In a two-lever tube bender, this lever presses the tube round a fixed wheel. It hinges on a link, swings open, and locks to the link for the pull.

Measured from its hinge axis, with z = 0 lying 1 mm in front of the link:
- Wheel axis 49.5 mm away; wheel radius 26.5 mm, z = 0 to 37.
- Tubes 9.53, 7.94 and 6.35 mm, centre lines 24.9, 23.9 and 23.0 mm from the hinge, at z = 8.0, 20.1 and 30.6.
- Hinge pin: 11.9 mm journal, 27.9 mm from link to 16 mm head.
- Link edge 9 mm from the line between the axes. Lock with the pressing face square to the link.
- Stay in front of z = −5.
- Hand: 200 N, 150 mm from the hinge.
- Either part may float 0.34 mm along its pin.
- Let users identify a tube's size and read the bend angle on the scale on the wheel's front face, at the line between the axes.
- Only holes may be machined; 50,000 yearly.

A380 aluminium, die cast with the parting in the middle of the grip, suits a long lever with detail on both faces. One side core makes the three straight grooves. They have 0.4 mm of room round the tube after painting, more than the 0.34 mm float, and fall 1.3° towards the toe to take up play. The heel is round about the hinge, so closing does not dent the tube.

A lug 4.5 mm high locks against the link's edge. It takes 200 × 150/14 = 2.1 kN, about 75 MPa on its face. Its R2 root is sunk 1 mm into the shoe so that the radius clears the link.

The grip is 12 mm thick, with a 4.4 mm rim round a 3 mm web. Three holes through the web, 0.3 mm over tube size, serve as gauges. A forked index on the front face reads the angle.

The 12 mm bore is reamed.

CAD program (CadQuery, mm):

```python
"""Shoe handle."""

from math import cos, radians, sin, tan
import cadquery as cq

TUBES = (9.525, 7.94, 6.35)
BEND_R = (24.6, 25.6, 26.5)  # the tubes' centre lines, from the wheel's axis
PAINT, GROOVE_PLAY, GAUGE_PLAY = 0.03, 0.1, 0.3  # the groove's play is what is left after painting
DEPTH = 37
GROOVES = [d + GROOVE_PLAY + 2 * PAINT for d in TUBES]
FLANGE = (DEPTH - sum(GROOVES)) / (len(GROOVES) + 1)
GROOVE_Z = [(i + 1) * FLANGE + sum(GROOVES[:i]) + d / 2 for i, d in enumerate(GROOVES)]
DRAFT, CORE_DRAFT, POCKET_DRAFT, STOP_DRAFT = 1.5, 3, 2, 0.5  # outside, shallow cores, deep cores, stop faces
EDGE, FACE_EDGE, BLEND, ROOT_ROUND = 0.8, 0.6, 1.2, 2
GRIP_T, GRIP_ROUND, RIM, RIM_ROUND = 12, 2.5, 4.4, 1.2
PANEL_DEPTH, PANEL_DRAFT, PANEL_END = 4.5, 10, 6.2
TICK_L, TICK_W, TICK_DEPTH = 2.2, 0.8, 0.3
BORE = 12
BORE_CHAMFER = 0.4
HUB_D, HUB_H, HUB_DRAFT = 15.6, 1, 30  # a low hub bears on the link, whose edges thus clear the stops' root radii
FAR = 300  # beyond any piece
RUN_OUT = 30  # degrees by which curved grooves run on past their ends, before they are trimmed
MID, BOSS_R, BOSS_H, FLANK_ANGLE, GUSSET_ANGLE, GUSSET_R = DEPTH / 2, 9, 26.5, 11, 15, 12
SHOE_FACE, SHOE_BACK, SHOE_RIDGE, SHOE_TOE, SHOE_END, SHOE_ROUND = -22.5, -12.8, -14.8, 33.8, 36, 2.5
MARK_Y, MARK_PITCH, INDEX_ARM, INDEX_ANGLE = -20.2, 10.6, 4.6, 23
EJECTOR_D, EJECTOR_DEPTH, EJECTOR_DRAFT = 5.5, 0.1, 70
SHOE_EJECTORS, GRIP_EJECTOR = ((5.5, -18.4), (30, -18.4)), (157, -6)
SHOE_PLAY, LEAD_X, LEAD_R = 0.35, 28, 25  # the grooves' room round the tube, which allows for end play, and their lead-in
BITE = 1.3  # degrees by which the grooves fall to the toe: it takes up all play
LUG_H, LUG_ROOT = 4.5, 1
LUG = [(-0.05, -8, 1.2), (-0.05, -20.3, 1.3), (12, -18.5, 1.2), (12, -15.5, 1.2), (4.2, -15, 5)]  # from the link's edge
LUG_RELIEF = [(-6, -8, 2.5), (-6, -26, 2.5), (0, -26, 2.5), (0, -8, 2.5)]
SHOE_POCKET = [(-3.6, -9, 2.5), (-2.6, -17, 2.5), (7.4, -17, 2.5), (7, -9, 2.5)]
GUSSET_POCKET, POCKET_FLOOR = (17.3, -9, 10.2), 3  # x, y, diameter; and the wall over both pockets
GRIP = [(0, 6.4, 0), (-2, -21, 0), (18, -25.4, 0), (43, -13.2, 25), (123.5, -12.8, 20),
        (140.5, -17.8, 9), (228, -13.2, 6.9), (158.5, 6.4, 8), (147, 3.8, 20), (62, 10.2, 500)]
ROOT_WEB, ROOT_POCKET = 5, [(2, 2, 4), (0, -19, 4), (18.5, -20.2, 4), (45, -7.2, 4), (45, 4.5, 4)]
GRIP_ANGLE, GRIP_PANEL_X, GAUGE_X, GAUGE_Y, GAUGE_PITCH = 12.6, 51, 57.8, -2.2, 25.2
CENTRES = 49.5
LINK_W = 18


def rounded(sketch, corners):
    """A sketch with its corners (x, y, radius) rounded."""
    for x, y, radius in corners:
        if radius:
            sketch = sketch.reset().vertices(cq.selectors.NearestToPointSelector((x, y, 0))).fillet(radius)
    return sketch.reset()


def outline(corners):
    """A face from corners (x, y, radius), listed anticlockwise."""
    points = [c[:2] for c in corners]
    return rounded(cq.Sketch().polygon(points + points[:1]), corners)


def disc(x, y, d):
    return cq.Sketch().push([(x, y)]).circle(d / 2).reset()


def level(part, z):
    """The flat faces of a part that lie at height z."""
    return part.faces("|Z").filter(lambda f: abs(f.Center().z - z) < 0.01)


def seam(body, *parts):
    """The edges of a body along which the surfaces of the given parts meet."""
    skins = [cq.Compound.makeCompound(part.shells().vals()) for part in parts]

    def shared(edge):
        middle = cq.Vertex.makeVertex(*edge.positionAt(0.5).toTuple())
        return all(middle.distance(skin) < 0.01 for skin in skins)

    return body.edges().filter(shared)


def drafted(sketch, z_from, z_to, angle=DRAFT, end_round=0):
    """A prism that narrows from z_from to z_to."""
    prism = cq.Workplane(origin=(0, 0, z_from)).placeSketch(sketch).extrude(z_to - z_from, taper=angle)
    if end_round:
        prism = level(prism, z_to).edges().fillet(end_round)
    return prism


def panel(corners, start):
    """The mouth of a grip's sunk panel: one rim inside the outline, with a round end at x = start."""
    inset = outline(corners).wires().val().offset2D(-RIM)[0]
    return (
        cq.Sketch()
        .face(inset)
        .push([(start + FAR / 2, 0)])
        .rect(FAR, FAR, mode="i")
        .reset()
        .vertices("<X")
        .fillet(PANEL_END)
        .reset()
    )


def tick(x, y, angle=90, length=TICK_L):
    """An engraved line on the front face."""
    return (
        cq.Workplane(origin=(x, y, DEPTH))
        .slot2D(length, TICK_W, angle)
        .extrude(-TICK_DEPTH, taper=PANEL_DRAFT)
    )


def ejector_mark(x, y, z):
    return drafted(disc(x, y, EJECTOR_D), z, z - EJECTOR_DEPTH, EJECTOR_DRAFT)


def hub():
    return drafted(disc(0, 0, HUB_D), 0, -HUB_H, HUB_DRAFT)


def shoe_grip():
    """The lever with its panels and three gauge holes, alike on both sides."""
    top = GRIP_T / 2
    grip = drafted(outline(GRIP), 0, top)
    grip = level(grip, top).edges().filter(lambda e: e.BoundingBox().xmax > SHOE_END).fillet(GRIP_ROUND)
    grip = grip.cut(drafted(panel(GRIP, GRIP_PANEL_X), top, top - PANEL_DEPTH, PANEL_DRAFT, EDGE))
    grip = grip.newObject(level(grip, top).val().innerWires()[0].Edges()).fillet(RIM_ROUND)
    for i, d in enumerate(TUBES):
        gauge = (
            cq.Workplane(origin=(GAUGE_X + i * GAUGE_PITCH, GAUGE_Y, 0))
            .circle((d + GAUGE_PLAY) / 2)
            .extrude(top, taper=-CORE_DRAFT)
        )
        grip = grip.cut(gauge)
    grip = grip.union(grip.mirror("XY"))
    grip = grip.cut(ejector_mark(*GRIP_EJECTOR, top - PANEL_DEPTH))
    grip = grip.cut(drafted(outline(ROOT_POCKET), -top, top - ROOT_WEB, CORE_DRAFT, ROOT_ROUND))
    mouth = min(level(grip, -top).val().innerWires(), key=lambda w: w.Center().x)
    grip = grip.newObject(mouth.Edges()).fillet(RIM_ROUND)
    return grip.rotate((0, 0, 0), (0, 0, 1), GRIP_ANGLE).translate((0, 0, MID))


def shoe_outline():
    """Boss, gusset and shoe, seen along the pin."""
    first, last = radians(GUSSET_ANGLE), radians(180 + FLANK_ANGLE)
    # The flank and the gusset leave the boss at a tangent
    heel = ((BOSS_R - SHOE_FACE * sin(last)) / cos(last), SHOE_FACE)
    gusset = ((BOSS_R - SHOE_BACK * sin(first)) / cos(first), SHOE_BACK)
    wire = (
        cq.Workplane()
        .moveTo(BOSS_R * cos(first), BOSS_R * sin(first))
        .threePointArc((0, BOSS_R), (BOSS_R * cos(last), BOSS_R * sin(last)))
        .lineTo(*heel)
        .lineTo(SHOE_TOE, SHOE_FACE)
        .lineTo(SHOE_END, SHOE_BACK)
        .lineTo(*gusset)
        .close()
        .val()
    )
    corners = [(*heel, SHOE_ROUND), (SHOE_TOE, SHOE_FACE, SHOE_ROUND),
               (SHOE_END, SHOE_BACK, 2 * EDGE), (*gusset, GUSSET_R)]
    return rounded(cq.Sketch().face(wire), corners)


def shoe_grooves():
    """In line with the wheel's. The heel is round about the pin, so that it closes without denting the tube; the toe leads in."""
    grooves = cq.Workplane()
    run_out = radians(RUN_OUT)
    for d, r, z in zip(GROOVES, BEND_R, GROOVE_Z):
        heel_r = CENTRES - r
        start = (-heel_r * sin(run_out), -heel_r * cos(run_out))
        path = (
            cq.Workplane(origin=(0, 0, z))
            .moveTo(*start)
            .threePointArc((-heel_r * sin(run_out / 2), -heel_r * cos(run_out / 2)), (0, -heel_r))
            .lineTo(LEAD_X, -heel_r)
            .tangentArcPoint((LEAD_R * sin(run_out), LEAD_R * (1 - cos(run_out))))
            .wire()
        )
        section = cq.Plane(origin=(*start, z), xDir=(0, 0, 1), normal=(cos(run_out), -sin(run_out), 0))
        grooves = grooves.union(cq.Workplane(section).circle(d / 2 + SHOE_PLAY).sweep(path))
    return grooves.rotate((0, 0, 0), (0, 0, 1), -BITE)


handle = drafted(shoe_outline(), MID, 0, DRAFT, FACE_EDGE).union(drafted(shoe_outline(), MID, DEPTH))
# The boss ends lower than the shoe
handle = handle.cut(
    cq.Workplane("YZ")
    .polyline([(SHOE_BACK, BOSS_H), (2 * BOSS_R, BOSS_H), (2 * BOSS_R, DEPTH), (SHOE_RIDGE, DEPTH)])
    .close()
    .extrude(FAR, both=True)
)
for z in (DEPTH, BOSS_H):
    handle = level(handle, z).edges().fillet(FACE_EDGE)
grip = shoe_grip()
handle = seam(handle.union(grip), handle, grip).fillet(BLEND)
# The grooves slide on the tube, so their lips and ends are rounded
grooves = shoe_grooves()
handle = seam(handle.cut(grooves), handle, grooves).fillet(EDGE)
# The lug meets the link's edge when the shoe is square to it, and passes over the other lever
handle = handle.union(drafted(outline(LUG), 0, -LUG_H, STOP_DRAFT, FACE_EDGE).translate((LINK_W / 2, 0, 0)))
handle = handle.newObject(level(handle, 0).val().innerWires()[0].Edges()).fillet(LUG_ROOT)
relief = drafted(outline(LUG_RELIEF), -LUG_H, ROOT_ROUND - HUB_H, STOP_DRAFT, ROOT_ROUND)
handle = handle.cut(relief.translate((LINK_W / 2 + LUG_H * tan(radians(STOP_DRAFT)), 0, 0)))
handle = handle.union(hub())
for mouth, top in ((outline(SHOE_POCKET), BOSS_H), (disc(*GUSSET_POCKET), MID + GRIP_T / 2)):
    handle = handle.cut(drafted(mouth, 0, top - POCKET_FLOOR, POCKET_DRAFT, EDGE))
for x, y in SHOE_EJECTORS:
    handle = handle.cut(ejector_mark(x, y, DEPTH))
# The forked zero index, and the right and left marks; a leg measured to its centre line is laid 4 mm beyond them
for i in range(3):
    handle = handle.cut(tick(i * MARK_PITCH, MARK_Y))
for side in (-1, 1):
    angle = 90 + side * INDEX_ANGLE
    x = INDEX_ARM / 2 * cos(radians(angle))
    y = MARK_Y + TICK_W / 2 + INDEX_ARM / 2 * sin(radians(angle))
    handle = handle.cut(tick(x, y, angle, INDEX_ARM))
handle = (
    handle.copyWorkplane(cq.Workplane(origin=(0, 0, BOSS_H)))
    .pushPoints([(0, 0)])
    .cskHole(BORE, BORE + 2 * BORE_CHAMFER, 90)
)

result = handle
```
